170 µL of assay buffer must keep for months at 15 to 40 °C in a throwaway cartridge, then be pressed out once, downward, by a flat plunger Ø13.2 mm with at most 80 N. This part is the container above a thin foil, which bursts at about 1.6 bar over a Ø10 well. Its edge lies in a round seat of Ø19.6, and a ring from Ø13.6 to Ø16 presses on that edge through foam. There is 2.4 mm of height for it above the seat's rim. The part need not spring back, and the buffer may not touch bare metal.

Months of storage call for aluminium, since plastic alone passes water vapour. I use a laminate of polyamide, soft aluminium foil and PE, 0.13 mm in all, blanked and then cold-formed in two strokes; 1050-H14 only stands for it in the program's material entry.

The dome is Ø12.4 at its foot, Ø9.8 on top and 2.1 mm high. As a cone frustum that is π × 2.1 / 12 × (12.4² + 12.4 × 9.8 + 9.8²) = 204 µL, so a fill of 170 leaves air space for sealing without a spill. The foot is narrower than the Ø13.2 plunger, which can therefore press the whole dome flat.

A Ø19.4 flange leaves a seal about 3 mm wide round the dome, and the ring presses on it while the foil bursts.

The bends have radii of about 1 mm and the sides slope, to spare the metal. Even so, the profile grows by about a sixth, a lot even for a soft laminate, so forming needs a trial.

The part in build123d (millimetres):

```python
"""Buffer blister."""

from math import atan2, tan
from build123d import *

BLISTER_D = 19.4
BLISTER_T = 0.13
DOME_D, DOME_TOP_D, DOME_H, DOME_R = 12.4, 9.8, 2.1, 1


def dome(skin, flange_d=BLISTER_D):
    """The blister's room on a base under its flange, grown by skin."""
    grow = skin * tan(atan2(DOME_H, (DOME_D - DOME_TOP_D) / 2) / 2)
    rim, foot, crown, middle = (flange_d / 2, skin), (DOME_D / 2 + grow, skin), (DOME_TOP_D / 2 + grow, DOME_H + skin), (0, DOME_H + skin)
    with BuildPart() as form:
        with BuildSketch(Plane.XZ):
            with BuildLine():
                FilletPolyline(rim, foot, crown, middle, radius=[DOME_R - skin, DOME_R + skin])
                Polyline(middle, (0, -DOME_H), (flange_d / 2, -DOME_H), rim)
            make_face()
        revolve(axis=Axis.Z)
    return form.part


with BuildPart() as blister:
    add(dome(BLISTER_T))
    add(dome(0), mode=Mode.SUBTRACT)

result = blister.part
```
